This part holds the rotating screw nut of a robot's lift above a second nut on the same shaft, and the two must be coaxial. From the shaft's axis and the arm's top face, with x toward the nose, the arm offers M5 threads at (±13, ±41) mm and locating pins of 4 mm at (0, ±42), and two M4 cover screws rise through at (−26, ±41); the nut's case is 48 mm in diameter, with a 64 mm flange whose underside lies at 55 mm and six M4 screws on 56 mm. Underneath turn a pulley with its belt, 63 mm across up to 24 mm high, and a smaller one up to 39 mm, with belts leaving toward −x, while a cover leaves 51 mm of radius outside round the nose; from the axis toward −x its walls run straight, 51 mm to each side. The lift pulls with 750 N and its end stop strikes with 900 N. Build rate: 300 a year.

With pulleys below and belts leaving to one side, the nut has to stand on a bridge. Two legs, 68 mm apart inside, pass the lower belt with 2.5 mm a side; both open ends let belts through.

The deck is 12 mm thick and its underside lies at 43 mm, 4 above the upper pulley. Its weakest section runs through the bore and two threads, where 12 mm of width remain. As a simple beam, 900 N × 68/4 gives 15.3 N m and 53 MPa, well within 6061-T6.

I mill it from a block and anodise it. Legs, pin holes and the 48 mm bore are cut from the same side, because they decide how true the two nuts run; the deck's top and the threads follow from the other.

The M5 screws pass the full 55 mm of the legs. The nose side is rounded to a 50 mm radius to fit under the cover.

The model, in CadQuery:

```python
"""Nut bracket."""

import math
import cadquery as cq

CLEARANCE = {3: 3.4, 4: 4.5, 5: 5.5, 8: 9}
LEAD_IN = 0.5
DOWEL = 4
DOWEL_DEPTH = (6, 8)
FRAME_HEIGHT = 30
NOSE_SCREW_X = -26
NOSE_SCREW_Y = 41
NUT_CASE = 48
NUT_FLANGE_HEIGHT = 6
NUT_CIRCLE = 56
NUT_SCREWS = 6
SCREW_NUT = {"case_z": 70, "case": 21}
BRIDGE_RADIUS, BRIDGE_LENGTH, BRIDGE_SPAN, BRIDGE_DECK, BRIDGE_SCREW_PITCH, BRIDGE_CORNER = 50, 68, 68, 12, (26, 82), 4
DOWEL_Y = 42  # under the nut bracket

BRIDGE_TOP = SCREW_NUT["case_z"] + SCREW_NUT["case"] - NUT_FLANGE_HEIGHT
BRIDGE_HEIGHT = BRIDGE_TOP - FRAME_HEIGHT
NOSE_SCREWS = [(NOSE_SCREW_X, s * NOSE_SCREW_Y) for s in (-1, 1)]
DOWELS = [(0, s * DOWEL_Y) for s in (-1, 1)]


def rim(x, side):
    """The point at x on the round end, on the -y or +y side."""
    return (x, side * math.sqrt(BRIDGE_RADIUS**2 - x**2))


# block with two rounded corners and a round end
bridge = (
    cq.Workplane("XY")
    .moveTo(0, BRIDGE_RADIUS)
    .lineTo(-BRIDGE_LENGTH / 2, BRIDGE_RADIUS)
    .lineTo(-BRIDGE_LENGTH / 2, -BRIDGE_RADIUS)
    .lineTo(0, -BRIDGE_RADIUS)
    .threePointArc(rim(BRIDGE_LENGTH / 4, -1), rim(BRIDGE_LENGTH / 2, -1))
    .lineTo(*rim(BRIDGE_LENGTH / 2, 1))
    .threePointArc(rim(BRIDGE_LENGTH / 4, 1), (0, BRIDGE_RADIUS))
    .close()
    .extrude(BRIDGE_HEIGHT)
    .edges("|Z and <X")
    .fillet(BRIDGE_CORNER)
)

# opening under the deck
bridge = bridge.cut(
    cq.Workplane("XY").box(BRIDGE_LENGTH, BRIDGE_SPAN, BRIDGE_HEIGHT - BRIDGE_DECK, centered=(True, True, False))
)

# nut seat with its lead-in
bridge = bridge.faces(">Z").workplane(origin=(0, 0, 0)).hole(NUT_CASE)
bridge = (
    bridge.faces(">Z")
    .edges("%CIRCLE")
    .filter(lambda e: abs(e.radius() - NUT_CASE / 2) < 0.01)
    .chamfer(LEAD_IN)
)

# nut screws, bracket screws and dowels
bridge = (
    bridge.faces(">Z")
    .workplane(origin=(0, 0, 0))
    .polarArray(NUT_CIRCLE / 2, 0, 360, NUT_SCREWS)
    .hole(4)
)
bridge = (
    bridge.faces(">Z")
    .workplane(origin=(0, 0, 0))
    .rarray(*BRIDGE_SCREW_PITCH, 2, 2)
    .hole(CLEARANCE[5])
)
bridge = bridge.faces(">Z").workplane(origin=(0, 0, 0)).pushPoints(NOSE_SCREWS).hole(CLEARANCE[5])
bridge = bridge.faces("<Z").workplane(origin=(0, 0, 0)).pushPoints(DOWELS).hole(DOWEL, DOWEL_DEPTH[1])

result = bridge
```
